The right cheek of a robot's shoulder carries a belt drive that needs a sealed cover. Datum: the base's vertical axis at the shoulder's sole; x forward, z up, depth outward from the middle plane, in mm.

- Cheek: joint face at depth 72. Outline of arcs and tangents: (125,−10) radius 36; (100,81) radius 51, hollow; (72,89) radius 23, hollow; (20,160) radius 63; (−73,−30) radius 40. M4 threads, 8 deep, at (−44,10) (44,10) (−60,98) (39,97). Sponge gasket, held at 1 by rings.
- Pulleys: 35 across at (−6,48), 31 at (20,160), with their shafts at most to depth 89.9.
- Below: a turntable of 150 diameter, top at z 0, turns with the cover. The fixed base, 188 diameter, has its top at z −1. The cover must pass over it and match its round.

Water jets and knocks; earthed through the screws. 300 a year.

What sets this cover apart is its lower edge, which sweeps over a fixed base. As cast, it couldn't be trusted to run so close. It is cast with 2 mm of stock and milled at z 0.5, which clears the turntable by 0.5 mm and the base by 1.5.

The rest is a sand-cast A356 shell with a 3.5 mm wall: stiff against knocks, conductive for the earth, and within a pattern's cost at this volume.

Seen from above, the skin is round at the base, on its 94 mm radius, and flatter higher up. Inside, it clears the larger pulley's rim by about 2 mm. A round cap, about 78 mm from front to back where it leaves the skin, stands over the arm joint and reaches depth 99.5.

The joint face is milled at depth 73. Four bosses, 13.5 mm at the foot, take the screws in 8 mm counterbores on 4 mm of metal. An M4 × 12 reaches 7 mm into the cheek.

CAD program (FreeCAD, mm):

```python
"""Right shoulder cover. It is shaped on the +y side and then mirrored, so depth is -y."""

import math
import FreeCAD as App
import Part
from FreeCAD import Vector

J2_AHEAD, J2_HEIGHT = 20, 345
SEAM = 185  # floor to the underside of the shoulder
COVER_WALL = 3.5
STOCK = 2  # left on cast faces that are machined
GASKET_GAP = 1
CLEAR = {4: 4.5}  # ISO 273 medium
SINK = {4: 8}  # counterbores
DRUM_R = 94
HUB = (J2_AHEAD, J2_HEIGHT - SEAM)
SHOULDER_SIDE = [(125, -10, 36), (100, 81, -51), (72, 89, -23), (*HUB, 63), (-73, -30, 40)]  # side outline: circles x, z, radius; hollow if negative
SHOULDER_GIRTH = [(0, 0, DRUM_R, DRUM_R), (30, 0, 96, 97.4), (65, 0, 101, 98.7), (110, 10, 124, 98.6), (160, 20, 175, 97.5), (230, 20, 200, 91)]  # z, centre x, half length, half width
CHEEK_JOINT = 72
CHEEK_CROWN = [(CHEEK_JOINT, 1.5), (81, 2), (88, 4.5), (94, 10), (101.5, 21)]  # y, inset
CAP_D, CAP_Y = (83, 66), (93, 99.5)  # round cap over the arm joint: foot, buried in the skin, and top
CHEEK_EDGE = 0.5  # the covers' lower edge is milled this far above the sole, clear of turntable and base
CHEEK_SCREWS, CHEEK_SCREW_SEAT, CHEEK_BOSS = [(-44, 10), (44, 10), (-60, 98), (39, 97)], 77, 13


def outline(circles, inset=0, y=0):
    """A side outline at y: arcs on the circles, anticlockwise, joined by their tangents."""
    ring = [(Vector(x, y, z), r - inset) for x, z, r in circles]
    turns = [math.atan2((b - a).z, (b - a).x) - math.acos((p - q) / (b - a).Length) for (a, p), (b, q) in zip(ring, ring[1:] + ring[:1])]

    def on(k, turn):
        return ring[k][0] + Vector(math.cos(turn), 0, math.sin(turn)) * ring[k][1]

    edges = []
    for k, (_, r) in enumerate(ring):
        start, end = turns[k - 1], turns[k]
        sweep = (end - start) % math.tau if r > 0 else -((start - end) % math.tau)
        edges.append(Part.Arc(on(k, start), on(k, start + sweep / 2), on(k, end)).toShape())
        edges.append(Part.LineSegment(on(k, end), on((k + 1) % len(ring), end)).toShape())
    return Part.Wire(edges)


def dome(circles, crown, wall=0):
    """The outline lofted through a crown of (y, inset); with a wall, the room inside it."""
    rows = []
    for k, (y, inset) in enumerate(crown):
        (y0, i0), (y1, i1) = crown[max(k - 1, 0)], crown[min(k + 1, len(crown) - 1)]
        run = math.hypot(y1 - y0, i1 - i0)
        rows.append((y - wall * (i1 - i0) / run, inset + wall * (y1 - y0) / run))
    rows[0] = (crown[0][0] - STOCK - 2 * bool(wall), rows[0][1])
    return Part.makeLoft([outline(circles, inset, y) for y, inset in rows], True, False, False, 8)


def across(at, y0, y1, d, end_d=None):
    """A round bar or cone along y through the point (x, z)."""
    start, way = Vector(at[0], y0, at[1]), Vector(0, 1, 0)
    if end_d:
        return Part.makeCone(d / 2, end_d / 2, y1 - y0, start, way)
    return Part.makeCylinder(d / 2, y1 - y0, start, way)


def ellipse(centre, a, b):
    """An ellipse with half length a along x and half width b along y."""
    along, aside = centre + Vector(a, 0, 0), centre + Vector(0, b, 0)
    if b > a:
        along, aside = aside, centre - Vector(a, 0, 0)  # the long axis comes first
    return Part.Wire([Part.Ellipse(along, aside, centre).toShape()])


def girth(inset=0):
    """The shoulder seen from above: round at the seam, flatter towards the cheeks."""
    rings = [ellipse(Vector(x, 0, z if z else -STOCK - inset), a - inset + 0.001, b - inset) for z, x, a, b in SHOULDER_GIRTH]
    return Part.makeLoft(rings, True, False, False, 8)


def cheek_skin():
    cheek = dome(SHOULDER_SIDE, CHEEK_CROWN).common(girth())
    return cheek.fuse(across(HUB, *CAP_Y, *CAP_D))


def cheek_room():
    """Inside of the shell, with a boss left for each screw."""
    floor = COVER_WALL + 0.4
    above = Part.makeBox(400, 80, 300, Vector(-200, CHEEK_JOINT - 20, floor))
    above.rotate(Vector(0, CHEEK_JOINT, floor), Vector(1, 0, 0), 3)
    room = dome(SHOULDER_SIDE, CHEEK_CROWN, COVER_WALL).common(girth(COVER_WALL)).common(above)
    for at in CHEEK_SCREWS:
        room = room.cut(across(at, CHEEK_JOINT - 6, CHEEK_JOINT + 34, CHEEK_BOSS, CHEEK_BOSS + 3))
    return room


def make_left_shoulder_cover():
    # joint face and underside
    face = CHEEK_JOINT + GASKET_GAP
    cover = cheek_skin().common(Part.makeBox(400, 200 - face, 400, Vector(-200, face, CHEEK_EDGE)))
    cover = cover.cut(cheek_room())
    for at in CHEEK_SCREWS:
        # screw holes
        cover = cover.cut(across(at, face - 0.2, CHEEK_SCREW_SEAT + 1, CLEAR[4]))
        # screw seats
        cover = cover.cut(across(at, CHEEK_SCREW_SEAT, 98.2, SINK[4]))
    return cover


def make_right_shoulder_cover():
    return make_left_shoulder_cover().mirror(Vector(0, 0, 0), Vector(0, 1, 0))


result = make_right_shoulder_cover()
Part.show(result)
```
